- Seat for a twin-screw extruder's gearbox, in a frame of 40 mm square tube.
- Datum: x back from the gearbox's front face, y from the middle between the screws. The feet must stand level, 180 mm under the screw axis.
- Front foot: x 0 to 45, y ±104; M12 bolts at x 22.5, y ±88.
- Rear feet: x 325 to 433, y −143.5 to −37.5 and 62.5 to 168.5; M12 bolts at x 348 and 415, y −123.5 and 148.5.
- Feet 25 mm thick, bolts 40 mm long. Nothing bears between the feet.
- From x 433 on, the gearbox's cover hangs 6 mm below the feet.
- Two frame tubes run along x underneath, centred at y −140 and 165, at any height.
- Loads: gearbox 165 kg; motor and limiter 90 kg, the motor's middle at x 908. Torque and thrust stay inside the machine.
- 12 a year.

The plate must give three feet one level face and hold them down, because the motor hangs far behind it. Tipping about the rear edge, the motor pulls at the front bolts with 883 N × 476 / 409.5 = 1.0 kN at most, or 0.5 kN each.

It is 304, laser-cut from 20 mm plate and welded onto the tubes. Welding warps it, so only then is it faced to 18 mm and tapped. The bolts reach 15 mm into it. The four rear ones lie over the tubes, and 18 mm keeps their ends 3 mm clear.

The outline is 432 × 330, which puts 32.5 mm of plate on each tube. It stops at x 432 because the cover passes 1 mm behind it and lower than its top face.

Nothing stands on the middle, so a window of 215 × 160 with 25 mm corners takes out nearly 5 kg.

CAD program (FreeCAD, mm):

```python
"""Bed plate. It is faced and tapped in the welded frame."""

import FreeCAD as App
import Part
from FreeCAD import Vector

CENTRES = 25
REAR = CENTRES / 2
FRONT_WALL = 45
CASE_X = 325
COVER_X = 433
FOOT_BOLTS = [(FRONT_WALL / 2, y) for y in (-88, 88)] + [(x, REAR + y) for x in (CASE_X + 23, CASE_X + 90) for y in (-136, 136)]
BED_T = 18
BED, BED_WINDOW = (0, COVER_X - 1, REAR - 165, REAR + 165, 6), (80, CASE_X - 30, REAR - 80, REAR + 80, 25)
M12 = 12


def rounded(u0, u1, v0, v1, radius):
    box = Part.makeBox(u1 - u0, v1 - v0, BED_T, Vector(u0, v0, -BED_T))
    corners = [e for e in box.Edges if e.BoundBox.ZLength > BED_T / 2]
    return box.makeFillet(radius, corners)


holes = [Part.makeCylinder(M12 / 2, BED_T, Vector(x, y, -BED_T)) for x, y in FOOT_BOLTS]

result = rounded(*BED).cut([rounded(*BED_WINDOW)] + holes)
Part.show(result)
```
